One moving block swings four stations at once. A ball screw drives it up and down 33.7 mm each way, and a rack on each of its four sides turns a gear sector. Peak thrust is 1.14 kN, shared by the racks.

Datum: screw axis and the block's top face. The ball nut's flange lies on top; its body, 24 mm across, reaches 30 mm down, and four M4 screws hold it on a 32 mm circle, on the x and y axes. The nut must be free to find its centre before it is tightened. Two 8 mm guide rods pass at (16, 16) and (-16, -16), in plain bushes 12 mm across and 20 mm long whose tops sit 2 mm below the top face. Stop collars on the rods, 18 mm across, end the travel through 12 mm buffers: the lower buffers meet the bushes, the upper ones ride on the top face. At the bottom the block reaches 3.7 mm down past the collars' tops. The rack backs, 15 mm wide, need support from the top face to 28 mm down, and sit 26.5 mm from the axis over 0.5 mm shims. Each has M4 screws 14.5 and 23.5 mm down and a 4 mm dowel at 7.5. High vacuum, so screws in blind holes are vented; two a year.

The racks want 28 mm of height, but only the middle of each side has to be that deep. So the block is a 52 mm square plate, 15 mm thick, with a cross of 12 mm wide arms carried down to 28 mm behind the racks. The corners below the plate are open, which gives the bushes room to stand out 7 mm, and the arms pass the stop collars with 1 mm to spare.

I mill it from 303 bar. The rods' bush seats are 12 mm bores, 13 mm deep from below, which stop at a 2 mm shoulder with an 8.5 mm hole for the rod. The bushes are pressed in.

The nut's bore is 24.4 mm, so the nut can settle on the screw before its M4 screws are tightened, and the guides and the screw don't fight. Each side has two M4 threads and a 4 mm dowel hole. The dowel hole is drilled undersize, and reamed to 4 mm through rack and block once the rack's height has been set; the dowel then keeps the rack in phase.

The part in FreeCAD (millimetres):

```python
"""Lift. z = 0 is its top."""

import math
import FreeCAD as App
import Part
from FreeCAD import Vector

STATION_ANGLES = (-90, 0, 90, 180)
LIFT_W, LIFT_TOP, LIFT_H, LIFT_PLATE_H, LIFT_ARM_W, ROD_D, ROD_AT = 52, 904, 28, 15, 12, 8, 16
GUIDE_D = 12
GUIDE_SHOULDER = 2
NUT_D = 24
NUT_PCD = 32
NUT_FLOAT = 0.4
RACK_SCREWS = (880.5, 889.5)
RACK_DOWEL_Z, RACK_DOWEL_IN = 896.5, 5
PITCH = {2: 0.4, 3: 0.5, 4: 0.7, 5: 0.8, 6: 1, 8: 1.25, 12: 1.75}
DOWEL_D = 4
UP, DOWN = Vector(0, 0, 1), Vector(0, 0, -1)


def polar(r, angle, z=0):
    return Vector(r * math.cos(math.radians(angle)), r * math.sin(math.radians(angle)), z)


def circle_of(d, count, start=0):
    return [polar(d / 2, start + 360 * k / count) for k in range(count)]


def rods(z):
    return [Vector(ROD_AT, ROD_AT, z), Vector(-ROD_AT, -ROD_AT, z)]


def holes(shape, points, way, d, depth, lead=0):
    """Holes from the points along way, with a lead-in chamfer."""
    for point in points:
        shape = shape.cut(Part.makeCylinder(d / 2, depth, point, way))
        if lead:
            shape = shape.cut(Part.makeCone(d / 2 + lead, d / 2, lead, point, way))
    return shape


def tapped(shape, points, way, d, depth):
    """Blind threads, drilled three pitches deeper."""
    shape = holes(shape, points, way, d, depth)
    return holes(shape, points, way, d - PITCH[d], depth + 3 * PITCH[d])


LIFT_RELIEF_R = 4.5

plate = Part.makeBox(LIFT_W, LIFT_W, LIFT_PLATE_H, Vector(-LIFT_W / 2, -LIFT_W / 2, -LIFT_PLATE_H))

cross = Part.makeBox(LIFT_W, LIFT_ARM_W, LIFT_H, Vector(-LIFT_W / 2, -LIFT_ARM_W / 2, -LIFT_H))
cross = cross.fuse(
    Part.makeBox(LIFT_ARM_W, LIFT_W, LIFT_H, Vector(-LIFT_ARM_W / 2, -LIFT_W / 2, -LIFT_H))
).removeSplitter()
# the four upright edges where the arms meet
inner = [
    e for e in cross.Edges
    if abs(e.BoundBox.ZLength - LIFT_H) < 0.01
    and math.hypot(e.CenterOfMass.x, e.CenterOfMass.y) < LIFT_ARM_W
]
cross = cross.makeFillet(LIFT_RELIEF_R, inner)

lift = plate.fuse(cross).removeSplitter()
lift = holes(lift, [Vector(0, 0, 0)], DOWN, NUT_D + NUT_FLOAT, LIFT_H, 0.3)
lift = holes(lift, rods(0), DOWN, ROD_D + 0.5, LIFT_PLATE_H)
lift = holes(lift, rods(-LIFT_PLATE_H), UP, GUIDE_D, LIFT_PLATE_H - GUIDE_SHOULDER, 0.3)
lift = tapped(lift, circle_of(NUT_PCD, 4), DOWN, 4, 7.5)
for angle in STATION_ANGLES:
    inward = polar(-1, angle)
    lift = holes(lift, [polar(LIFT_W / 2, angle, RACK_DOWEL_Z - LIFT_TOP)], inward, DOWEL_D, RACK_DOWEL_IN + 0.5)
    for z in RACK_SCREWS:
        lift = tapped(lift, [polar(LIFT_W / 2, angle, z - LIFT_TOP)], inward, 4, 8)

result = lift.removeSplitter()
Part.show(result)
```
